A pressure washer's lance rinses through this nozzle, which must turn 400 to 600 l/h into an upright flat jet with no more than 170 bar at the gun. Its seat is a flat face with an 8 x 1.5 mm O-ring in an 11 mm recess. Two lugs stand 2 mm ahead of that face, 13 mm apart, left and right of the axis. A brass union nut clamps the nozzle: its 3 mm thick lip has an 11.5 mm hole and lies from 3 to 6 mm ahead of the seat, and its thread leaves 16.5 mm clear behind the lip. The rating is 300 bar, the water may carry grit, and 20,000 nozzles are needed yearly.

Grit at well over 100 m/s wears an edge quickly, so the nozzle is stainless 420, hardened after machining. 

A 5 mm bore narrows to 2 mm and ends in a blind dome. A 60° vee, milled 3 mm deep into the tip, cuts through the dome and leaves a slit of 2 x 0.8 mm, about 1.2 mm². The dome makes the water converge, so it leaves as a fan along the slit. At 600 l/h and a discharge factor of 0.80 it takes about 150 bar, to be flow tested.

The flange is 15 mm across and 3 mm thick, so it fills the space up to the nut's lip. Pressure on the 11 mm seal pushes with 2.85 kN at 300 bar. The flange meets the lip over 61 mm², which gives 47 MPa. A 0.5 mm radius eases the flange's root.

Two flats 12.8 mm apart fit between the lugs and stay clear of the O-ring. The slit runs parallel to them, so it always stands upright.

The part in CadQuery (millimetres):

```python
"""Rinse nozzle."""

import math
import cadquery as cq

RINSE_TIP_D, RINSE_L, FAN_NOTCH_L, FAN_NOTCH_DEPTH, FAN_NOTCH_ANGLE = 10.5, 12, 2.2, 3, 60
RINSE_FLANGE_D = 15
RINSE_FLANGE_L = 3
RINSE_ROOT_R = 0.5
RINSE_BORE = 5
RINSE_BORE_L = 6
DOME_D, DOME_Z = 2, 8.8  # the notch opens this dome by a slit of 2 x 0.8
RINSE_AF = 12.8


def notch_width(height):
    return 2 * height * math.tan(math.radians(FAN_NOTCH_ANGLE / 2))


nozzle = (
    cq.Workplane("XY")
    .circle(RINSE_TIP_D / 2)
    .extrude(RINSE_L)
    .faces(">Z")
    .chamfer(0.6)
    .union(cq.Workplane("XY").circle(RINSE_FLANGE_D / 2).extrude(RINSE_FLANGE_L))
)
nozzle = nozzle.edges(
    cq.selectors.BoxSelector(
        (-RINSE_TIP_D / 2 - 0.5, -RINSE_TIP_D / 2 - 0.5, RINSE_FLANGE_L - 0.1),
        (RINSE_TIP_D / 2 + 0.5, RINSE_TIP_D / 2 + 0.5, RINSE_FLANGE_L + 0.1),
        boundingbox=True,
    )
).fillet(RINSE_ROOT_R)
nozzle = nozzle.intersect(
    cq.Workplane("XY").box(RINSE_FLANGE_D + 1, RINSE_AF, RINSE_L, centered=(True, True, False))
)

# A blind bore ends in a dome; the vee notch cuts through that, and the water converging in the dome leaves as a fan along the slit
bore = (
    cq.Workplane("XZ")
    .moveTo(0, 0)
    .lineTo(RINSE_BORE / 2, 0)
    .lineTo(RINSE_BORE / 2, RINSE_BORE_L)
    .lineTo(DOME_D / 2, RINSE_BORE_L + 0.3 * (RINSE_BORE - DOME_D))
    .lineTo(DOME_D / 2, DOME_Z)
    .tangentArcPoint((0, DOME_Z + DOME_D / 2), relative=False)
    .close()
    .revolve(360, (0, 0), (0, 1))
)
notch = (
    cq.Workplane("XY", origin=(0, 0, RINSE_L - FAN_NOTCH_DEPTH + 0.03))
    .slot2D(FAN_NOTCH_L + notch_width(0.03), notch_width(0.03))
    .workplane(offset=FAN_NOTCH_DEPTH - 0.03)
    .slot2D(FAN_NOTCH_L + notch_width(FAN_NOTCH_DEPTH), notch_width(FAN_NOTCH_DEPTH))
    .loft()
)

result = nozzle.cut(bore).cut(notch)
```
